A drone's battery is plugged in by hand before every flight. The XT90 socket that receives it has no mounting holes, so it needs a holder under the frame's bottom plate.

- Datum: the plate's underside, at the socket's middle; x runs along the socket, whose mouth faces −x.
- Socket: 20 mm long, 21 mm wide and 10 mm high, lying against the plate. Across its underside runs a groove 3 mm wide and 1 mm deep, centred at x = +4.
- The plate offers two M3 threads at y = ±16.
- The battery's top is 15 mm below the plate.
- Plugging and unplugging: allow 100 N along x.
- The plug's grip and the leads behind the socket must stay free.
- Build 100 a year.

The socket can only be held by its shape, so the holder is a trough with a rib for the groove. Printing in PA12 makes both in one piece, with no tool to pay for at 100 a year.

The trough is 14 mm long, so both ends of the 20 mm socket stay free. Inside it measures 21.4 x 10 mm, and its upper inner edges are chamfered to lead the socket in. The 1.8 mm walls bring the depth to 11.8 mm, which leaves 3.2 mm above the battery.

The rib is 2.7 mm wide and 0.9 mm high. It meets the groove's side on roughly 17 mm², so 100 N presses with about 6 MPa, little for nylon. Two ears, 3 mm thick and 9 mm wide, take the M3 screws through 3.4 mm holes.

The part in OpenSCAD (millimetres):

```openscad
/* Plug holder. Holds the XT90 socket under the bottom plate; z = 0 is the plate */

$fn = 96;

M3_CLEAR = 3.4;
LEAD_IN = 0.4;
XT90_W = 21;
XT90_H = 10;
HOLDER_L = 14;
HOLDER_SCREW_Y = 16;
HOLDER_WALL = 1.8;
HOLDER_EAR_T = 3;
HOLDER_RIB_X = 4;

POCKET_W = XT90_W + 0.4;
eps = 0.01;

// Extrudes a YZ profile along x, centred
module along_x(length) {
    rotate([90, 0, 90])
        linear_extrude(height = length, center = true)
            children();
}

module ears() {
    translate([0, 0, -HOLDER_EAR_T])
        linear_extrude(height = HOLDER_EAR_T)
            hull()
                for (y = [-HOLDER_SCREW_Y, HOLDER_SCREW_Y])
                    translate([0, y]) circle(d = 9);
}

// Block with rounded bottom edges
module body() {
    along_x(HOLDER_L)
        hull() {
            translate([-POCKET_W / 2 - HOLDER_WALL, -XT90_H])
                square([POCKET_W + 2 * HOLDER_WALL, XT90_H]);
            for (y = [-POCKET_W / 2, POCKET_W / 2])
                translate([y, -XT90_H]) circle(r = HOLDER_WALL);
        }
}

// Socket space, with a lead-in at the top
module pocket() {
    w = POCKET_W / 2;
    along_x(HOLDER_L + 2 * eps)
        polygon([
            [-w, -XT90_H],
            [w, -XT90_H],
            [w, -LEAD_IN],
            [w + LEAD_IN + eps, eps],
            [-w - LEAD_IN - eps, eps],
            [-w, -LEAD_IN]
        ]);
}

module rib() {
    translate([HOLDER_RIB_X - 2.7 / 2, -POCKET_W / 2 - eps, -XT90_H - eps])
        cube([2.7, POCKET_W + 2 * eps, 0.9 + eps]);
}

difference() {
    union() {
        ears();
        body();
    }
    pocket();
    for (y = [-HOLDER_SCREW_Y, HOLDER_SCREW_Y])
        translate([0, y, -HOLDER_EAR_T - eps])
            cylinder(d = M3_CLEAR, h = HOLDER_EAR_T + 2 * eps);
}
rib();  // enters the socket's groove
```
